Four electrical contacts pass through the wall of a robot's sealed housing: two for charging, two that sense water. Depths count inward from the wall's outer face.
- Wall: ASA, about 5.7 mm thick. The hole is 2.36 mm, opened to 5.3 mm across for the first 2.5 mm to take an O-ring of 3 mm bore and 1.5 mm cord.
- Inside, a leaf spring presses outward with about 2.3 N at 8.5 mm depth.
- Outside, a sprung charger contact touches the stud. The nearest neighbour is 9 mm away, centre to centre.
- Current: 2 A.
- Tight under 3 m of chlorinated water, without glue.
- 240,000 a year.

The seal decides the shape. It needs a smooth seat, yet it has to be slid on over the part that grips the wall. So the stud has two diameters: a land of 3.0 mm, 1.9 mm long, under the head, and a shank of 2.4 mm. The O-ring passes the shank loosely, climbs a short cone and sits on the land. Between land and wall it has 1.15 mm for a 1.5 mm cord, a squeeze of 23%.

The shank is 0.04 mm over the hole and is knurled after heading, away from the land, to hold by press fit. It ends at 8.5 mm, where the spring bears, with a 0.4 mm chamfer.

The head, 6.4 x 1.2 mm, covers the seal's recess and leaves 2.6 mm to its neighbour. Its edge is rounded by 0.5 mm. Stainless 316 suits chlorinated water, and heading from wire wastes hardly any of it.

The part in CadQuery (millimetres):

```python
"""Contact stud."""

import cadquery as cq

LEAD_IN = 0.4
HEADED_EDGE_R = 0.5
STUD_D, STUD_L, STUD_HEAD, STUD_LAND = 2.4, 8.5, (6.4, 1.2), (3, 1.9)  # the seal passes over the knurled shank and sits on the smooth land
STUD_SEAL_SEAT = (5.3, 2.5)


def stud_shank():
    """Its profile (r, z) from the tip to the head: the shank, a cone that leads the seal on, and the seal's land."""
    r, (land_d, land_l) = STUD_D / 2, STUD_LAND
    return [(0, -STUD_L), (r - LEAD_IN, -STUD_L), (r, LEAD_IN - STUD_L), (r, -STUD_SEAL_SEAT[1]), (land_d / 2, -land_l), (land_d / 2, 0)]


head = (
    cq.Workplane("XY")
    .circle(STUD_HEAD[0] / 2)
    .extrude(STUD_HEAD[1])
    .faces(">Z")
    .edges()
    .fillet(HEADED_EDGE_R)
)
shank = (
    cq.Workplane("XZ")
    .polyline(stud_shank() + [(0, 0)])
    .close()
    .revolve(360, (0, 0), (0, 1))
)

result = head.union(shank)
```
